One 16 mm panel socket, with a 19 mm flange and an 18 mm nut, has to face forward beside a slide's base profile, low on the table, and stand 100 N of pull or push at its plug. With x from the profile's side, y from the motor's flange and z from the table, the profile offers a slot for M4 nuts at z = 10, free for nuts from y = 36.5 to 80 and on its face from y = 34 to 73, while the motor and its plate reach out to x = 8.5 from y = 8 forward, so the plug must pass outside them. The air is dry, and 300 are needed a year.

The plug passes the motor, so the socket sits 28 mm out from the profile, which leaves about 10 mm between its flange's edge and the motor's side.

A piece of 2.5 mm S355 is laser cut and bent up twice: a heel against the profile, and a wall for the socket at y = 28. The floor between them lies on the table, which takes any push from above. The heel's two screw holes start 1.25 mm above its bend, which would pull them oval, so they are drilled after bending.

A 100 N pull at the plug bends the wall with 100 x 18 / (24 x 2.5² / 6) = 72 MPa. It also twists the heel. If the heel took all of that at one screw hole, the stress would be 100 x 28 / (13.5 x 2.5² / 6) = 199 MPa, still well under the 355 MPa yield.

Two M4 screws 12 mm apart hold the heel in the slot. The wall is 24 mm wide and leaves 3.9 mm beside the 16.2 mm hole. Zinc plating is enough for dry air.

The model, in build123d:

```python
"""Socket bracket; x from the profile's middle, so that the profile's side lies at x = 20, y from the motor's flange, z from the table."""

from build123d import *

M4_CLEAR = 4.5
PROFILE_W = 40
PROFILE_H = 20
TRAY_T, BRACKET_T, CORNER_R = 1.5, 2.5, 2
BEND_R = {TRAY_T: 2.5, BRACKET_T: 4}  # S355 takes 1.5 thicknesses
PANEL_Y, PANEL_TOP, PANEL_MARGIN, APRON_END = 28, 31.5, 12, 60
SOCKETS_X, SOCKET_Z, SOCKET_HOLE = (48, 77, 106), 20.5, 16.2  # GX16
TRAY_ARM_W = 24
TRAY_ARM_H = 18
TRAY_ARM_PITCH = 12
TRAY_ARMS_Y = (48, 400)
EAR_SCREW_X = 37
CORNER = (Align.MIN, Align.MIN)


def across(y):
    """The plane across a module at y: its x is the module's x, its y the height; it faces the motor."""
    return Plane.XZ.offset(-y)


def on(plane, points):
    return [plane.location * Pos(*p) for p in points]


def bent(plane, foot, leg, width, thickness):
    """A sheet angle: its heel at the plane's origin, foot along x, leg along y, and width each way by half."""
    with BuildPart() as angle:
        with BuildSketch(plane):
            RectangleRounded(3 * foot, 3 * leg, BEND_R[thickness] + thickness, align=CORNER)
            with Locations((thickness, thickness)):
                RectangleRounded(3 * foot, 3 * leg, BEND_R[thickness], align=CORNER, mode=Mode.SUBTRACT)
            Rectangle(foot, leg, align=CORNER, mode=Mode.INTERSECT)
        extrude(amount=width / 2, both=True)
    return angle.part


PANEL_X = SOCKETS_X[0] - PANEL_MARGIN


def ear_holes(arms):
    return [(EAR_SCREW_X, y + s * TRAY_ARM_PITCH / 2) for y in arms for s in (-1, 1)]


def socket_panel(sockets, height, thickness):
    """An apron that lies so high above the table, with an upturned wall for GX16 sockets."""
    right = sockets[-1] + PANEL_MARGIN
    wall = bent(Plane(((PANEL_X + right) / 2, PANEL_Y, 0), (0, 1, 0), (1, 0, 0)), APRON_END - PANEL_Y, PANEL_TOP - height, right - PANEL_X, thickness)
    with BuildPart() as panel:
        add(wall)
        fillet(panel.edges().filter_by(Axis.Y).group_by(Axis.Z)[-1], CORNER_R)
        with Locations(*on(across(PANEL_Y), [(x, SOCKET_Z - height) for x in sockets])):
            Hole(SOCKET_HOLE / 2)
    return panel.part


HEEL_HOLES = [(y, PROFILE_H / 2) for _, y in ear_holes(TRAY_ARMS_Y[:1])]

apron = socket_panel(SOCKETS_X[:1], 0, BRACKET_T)
heel = bent(Plane((PROFILE_W / 2, TRAY_ARMS_Y[0], 0), (1, 0, 0), (0, -1, 0)), PANEL_X - PROFILE_W / 2, TRAY_ARM_H, TRAY_ARM_W, BRACKET_T)
with BuildPart() as bracket:
    add([apron, heel])
    with Locations(*on(Plane.YZ, HEEL_HOLES)):
        Hole(M4_CLEAR / 2)

result = bracket.part
```
